Design the lip that locates a removable lid on the drum of a hospital UV-C tower. Heights are measured down from the underside of the lid's flat top.

- The lid's top is 610 mm across; the drum inside the lip is 605.4 mm across.
- Six screws with 5 mm shoulders enter radially, 10 mm down, at 69.5°, 72.5°, 174.5°, 177.5°, 324.5° and 327.5°. The nut heads in the drum stand 0.3 mm proud.
- Handle sockets on the drum begin 22 mm down and must stay clear.
- A knock on the mast above can pull one pair of screws with about 130 N.
- The lid must lift off and go back by hand.
- It is washed with disinfectant and lit by UV-C. One per tower, 150 towers a year.

A narrow band does this job: 1.5 mm stainless 304, laser-cut with its holes, rolled, butt welded, then polished with the lid. A pressed lid would need a tool 610 mm across, which 150 a year doesn't justify.

The outside is 610 mm, flush with the lid's top. That leaves 0.8 mm to the drum all round, and 0.5 mm over the nut heads, so the lid slides on without catching them.

At 20 mm deep, the band puts the screws at mid-height and ends 2 mm above the handle sockets. The holes are 5.6 mm for the 5 mm shoulders, which takes up rolling and welding error. Half of 130 N on one hole is 65 / (5 × 1.5), about 9 MPa, so the thin sheet is ample.

The part in build123d (millimetres):

```python
"""Deck rim, the lid's lip. It is built upward from its lower edge at z = 0; the underside of the lid's top is at z = 20.

DECK_Z (the lid's upper face), DECK_UNDER and LID_SCREW_Z are heights above the floor.
"""

import math
from build123d import *

BASE_D = 610
DECK_Z = 230
DECK_T = 2
WALL = 1.5
RIM_H = 20
DECK_UNDER = DECK_Z - DECK_T
LID_SCREWS = [a + s for a in (71, 176, 326) for s in (-1.5, 1.5)]  # three pairs
LID_SCREW_Z = DECK_UNDER - RIM_H / 2
SHOULDER_D = 5
ON_BASE = (Align.CENTER, Align.CENTER, Align.MIN)
CUT = Mode.SUBTRACT


def ray(angle, r=1, z=0):
    return Vector(r * math.cos(math.radians(angle)), r * math.sin(math.radians(angle)), z)


def facing(angle, r, z):
    """On a wall: z points outward, y up."""
    return Plane(ray(angle, r, z), x_dir=ray(angle + 90), z_dir=ray(angle))


RIM_HOLES = [(a, LID_SCREW_Z, SHOULDER_D + 0.6) for a in LID_SCREWS]


def rod(d, z0, z1, mode=Mode.ADD, at=(0, 0)):
    with Locations((*at, z0)):
        Cylinder(d / 2, z1 - z0, align=ON_BASE, mode=mode)


r = BASE_D / 2
z = DECK_UNDER - RIM_H
h = RIM_H
cut_outs = RIM_HOLES

with BuildPart() as band:
    rod(2 * r, 0, h)
    rod(2 * (r - WALL), 0, h, CUT)
    for angle, level, d in cut_outs:
        with Locations(facing(angle, r, level - z)):
            Cylinder(d / 2, 4 * WALL, mode=CUT)

result = band.part
```
